Please close the top of the upright tube that carries the load on a back-worn machine. The tube is 25 mm outside and 21 mm inside, sawn square, and its end is the datum. Pack frames have clamps for 25 mm tube that slide on from above, so nothing may stand outside that diameter. The end is close behind the wearer's neck, and hands and straps brush over it. Rain must stay out of the tube, whose lower end is closed and would hold it. The closure carries no payload, only knocks, and it isn't opened in service. We build 100 machines a year with one each.

This is a short round piece, so I turn it from 6061 bar.

A spigot 20.7 mm across and 10 mm long enters the 21 mm bore. The 0.15 mm left all round is the adhesive's gap, and the bond both holds the plug and seals out rain. A 0.5 mm chamfer at the spigot's end helps it start in the sawn tube.

The head is 24.6 mm across, a little less than the tube. In the adhesive's gap the plug can set 0.15 mm off centre, and a head of the tube's own 25 mm would then stand that far outside it, where a clamp can catch. This one stays at least 0.05 mm inside the tube's surface. It is 3 mm thick and covers the sawn edge, all but the outermost 0.35 mm at most, so the tube's outer edge must be filed smooth before the plug goes in. Its rim has a 1 mm chamfer, which takes the sharp edge away from hands and straps and leads the clamp on.

The part in build123d (millimetres):

```python
"""Spine plug."""

import math
from functools import cache
from build123d import *

LEAD = 0.5  # lead-in on seats and spigots
TUBE_D, TUBE_WALL = 25, 2


def rounded(points):
    """A face through (x, y) or (x, y, corner radius)."""
    spots, arcs = [Vector(*p[:2]) for p in points], []
    for k, p in enumerate(points):
        here, r = spots[k], p[2] if len(p) > 2 else 0
        back, on = (spots[k - 1] - here).normalized(), (spots[(k + 1) % len(spots)] - here).normalized()
        half = math.radians(back.get_angle(on)) / 2
        arcs.append([here + back * (r / math.tan(half)), here + (back + on).normalized() * (r / math.sin(half) - r), here + on * (r / math.tan(half))] if r else [here])
    return closed(arcs)


def closed(arcs):
    edges = []
    for arc, following in zip(arcs, arcs[1:] + arcs[:1]):
        if len(arc) == 3:
            edges.append(Edge.make_three_point_arc(*arc))
        if (arc[-1] - following[0]).length > 1e-6:
            edges.append(Edge.make_line(arc[-1], following[0]))
    face = Face(Wire(edges))
    return face if face.normal_at().Z > 0 else -face


def chamfered(profile):
    """The corners of a turned profile of (radius, z) or (radius, z, chamfer)."""
    out = []
    for k, p in enumerate(profile):
        near = (profile[k - 1], profile[(k + 1) % len(profile)])
        out += [tuple(p[i] + (q[i] - p[i]) * p[2] / math.dist(p[:2], q[:2]) for i in (0, 1)) for q in near] if len(p) > 2 else [p]
    return out


def section(profile):
    return Plane.XZ * rounded(chamfered(profile))


def turned(profile):
    with BuildPart() as piece:
        revolve(section(profile), Axis.Z)
    return piece.part


# The head is 0.2 smaller in radius than the tube, so that it stays inside even where the plug sets 0.15 off centre.
SPINE_PLUG = [(0, -10), (TUBE_D / 2 - TUBE_WALL - 0.15, -10, LEAD), (TUBE_D / 2 - TUBE_WALL - 0.15, 0), (TUBE_D / 2 - 0.2, 0), (TUBE_D / 2 - 0.2, 3, 1), (0, 3)]


@cache
def make_spine_plug():
    return turned(SPINE_PLUG)


result = make_spine_plug()
```
